A suction cup on a sewer robot sits on a steel stem beside the end of a flat bar, and this part joins the two. Take the bar's end, its inner edge and its rear face as datums: the bar has M5 threads from behind, 8 and 19 mm back from the end and 8.5 mm in from the edge; the stem runs parallel to the bar, with its axis 12 mm outside the edge and 6 mm forward of the rear face. The stem's shoulder, 11 mm across, belongs 9 mm back from the bar's end; behind it is a 10 mm spigot 16.5 mm long, and a hose fitting with a 12 mm hexagon screws into the spigot to draw the stem tight. A snag puts 444 N across the stem, 38 mm beyond the shoulder, in sewage.

The stem's axis lies beside the bar, partly in front of its rear face, so a plate behind the bar carries an eye that rises past the bar's edge. The eye is 14 mm wide and clears the bar by 5 mm.

It is milled from 6061 and anodised. The plate is 11 mm thick, with two clearance holes for M5 screws from behind. The eye is first left square and then rounded from its end, in line with its bore.

The eye is 17 mm long, 0.5 mm more than the spigot. The hose fitting therefore bears on the eye and not on the spigot, and pulls the stem's shoulder home.

The snag presses hardest at the eye's mouth, with about 48 MPa. The 2 mm walls on both sides of the bore carry that with 48 × 10 / 4 = 120 MPa, under half the yield. The outer corner is cut off at a slant, where no load passes.

The part in FreeCAD (millimetres):

```python
"""Stem holder. The bar's end is at x = 156, its inner edge at y = 27 and its rear face at z = 20; x runs toward the bar's end, y from the stem to the bar, and z forward."""

import FreeCAD as App
import Part
from FreeCAD import Vector

METRIC = {2: (0.4, 3.8, 1.5, 2.2, 4.4), 3: (0.5, 5.5, 2.5, 3.4, 6), 4: (0.7, 7, 3, 4.5, 8), 5: (0.8, 8.5, 4, 5.5, 9.5), 6: (1, 10, 5, 6.6, 11), 8: (1.25, 13, 6, 9, 15), 10: (1.5, 16, 8, 11, 18)}
LEAD = 0.4  # lead-in of seats and spigots
BAR_Z = (20, 40)
HOLE_PITCH = 11
UPPER_BAR_X, UPPER_BAR_Y, UPPER_HOLES = (87, 156), (27, 41), [(49 + HOLE_PITCH * k, 35.5) for k in range(10)]
STEM_Y = 15
STEM_Z = BAR_Z[0] + 6
STEM_SPIGOT = (10, 16.5)
EYE_X, EYE_D, HOLDER_THICK = (130, 147), 14, 11
X = Vector(1, 0, 0)
Z = Vector(0, 0, 1)


def prism(corners, span):
    """An extruded polygon."""
    points = [Vector(x, y, span[0]) for x, y in corners]
    return Part.Face(Part.makePolygon(points + points[:1])).extrude(Z * (span[1] - span[0]))


def bore(place, direction, d, depth):
    hole = Part.makeCylinder(d / 2, depth, place, direction)
    lead_in = Part.makeCone(d / 2 + LEAD, d / 2, LEAD, place, direction)
    return hole.fuse(lead_in)


def screw_holes(points, z, size, depth):
    clear = METRIC[size][3] / 2
    return [Part.makeCylinder(clear, depth, Vector(x, y, z), Z) for x, y in points]


floor = BAR_Z[0] - HOLDER_THICK
holder = prism([(EYE_X[0], STEM_Y - EYE_D / 2), (EYE_X[1], STEM_Y - EYE_D / 2), (UPPER_BAR_X[1], STEM_Y + 2), (UPPER_BAR_X[1], UPPER_BAR_Y[1]), (EYE_X[0], UPPER_BAR_Y[1])], (floor, BAR_Z[0]))

low, high = STEM_Y - EYE_D / 2, STEM_Y + EYE_D / 2
start = Vector(EYE_X[0], high, STEM_Z)
end = Vector(EYE_X[0], low, STEM_Z)
sides = Part.makePolygon([start, Vector(EYE_X[0], high, floor), Vector(EYE_X[0], low, floor), end])
crown = Part.Arc(end, Vector(EYE_X[0], STEM_Y, STEM_Z + EYE_D / 2), start).toShape()
eye = Part.Face(Part.Wire(sides.Edges + [crown])).extrude(X * (EYE_X[1] - EYE_X[0]))
holder = holder.fuse(eye).removeSplitter()

holder = holder.cut(bore(Vector(EYE_X[0], STEM_Y, STEM_Z), X, STEM_SPIGOT[0], EYE_X[1] - EYE_X[0]))
for hole in screw_holes(UPPER_HOLES[-2:], floor, 5, HOLDER_THICK):
    holder = holder.cut(hole)

result = holder.removeSplitter()
Part.show(result)
```
